A floor heater of about 3 kg is lifted by a bar that joins the upper tips of its two plastic end panels. Each tip has 27 mm of room inside, and its socket will be moulded to suit the bar. The socket mouths are 356 mm apart and their floors 388 mm; a 2.9 mm tapping screw enters each from behind, 374 mm apart. The bar must take 100 N at its middle, feel good in a bare hand and leave 35 mm for the fingers above the body, whose face is 56 mm from the bar's axis. It is in plain view in a living room. Make 60,000 a year.

A 25 mm round fills the hand and leaves 56 − 12.5, or about 43 mm, for the fingers. Solid steel of that size would weigh 1.5 kg, half the heater, so I take stock welded tube in S235 with a 1.2 mm wall: 0.27 kg.

Over 356 mm, 100 N gives 8,900 Nmm. Divided by 510 mm³ that is 17 MPa, far below the 235 MPa yield.

The tube is sawn to 387 mm, which leaves 1 mm of play between the socket floors. One jig drills a 2.3 mm pilot near each end, through the rear wall only, so the front stays clean. The screws then keep the bar from turning and tie the panels together. Polishing and chrome finish it; the sawn ends are hidden in the sockets.

The part in CadQuery (millimetres):

```python
"""Carry bar."""

import cadquery as cq

HALF = 181  # middle to a panel's rim
END_PLAY = 1  # of the bar between the socket floors
BAR_D = 25
BAR_WALL = 1.2
SOCKET_END = 13
BAR_L = 2 * (HALF + SOCKET_END) - END_PLAY
BAR_SCREW_Z = 6
BAR_PILOT_D = 2.3

pilots = (
    cq.Workplane("XZ")
    .pushPoints([(0, -(HALF + BAR_SCREW_Z)), (0, HALF + BAR_SCREW_Z)])
    .circle(BAR_PILOT_D / 2)
    .extrude(BAR_D)
)

bar = (
    cq.Workplane("XY", origin=(0, 0, -BAR_L / 2))
    .circle(BAR_D / 2)
    .circle(BAR_D / 2 - BAR_WALL)
    .extrude(BAR_L)
    .cut(pilots)
)

result = bar
```
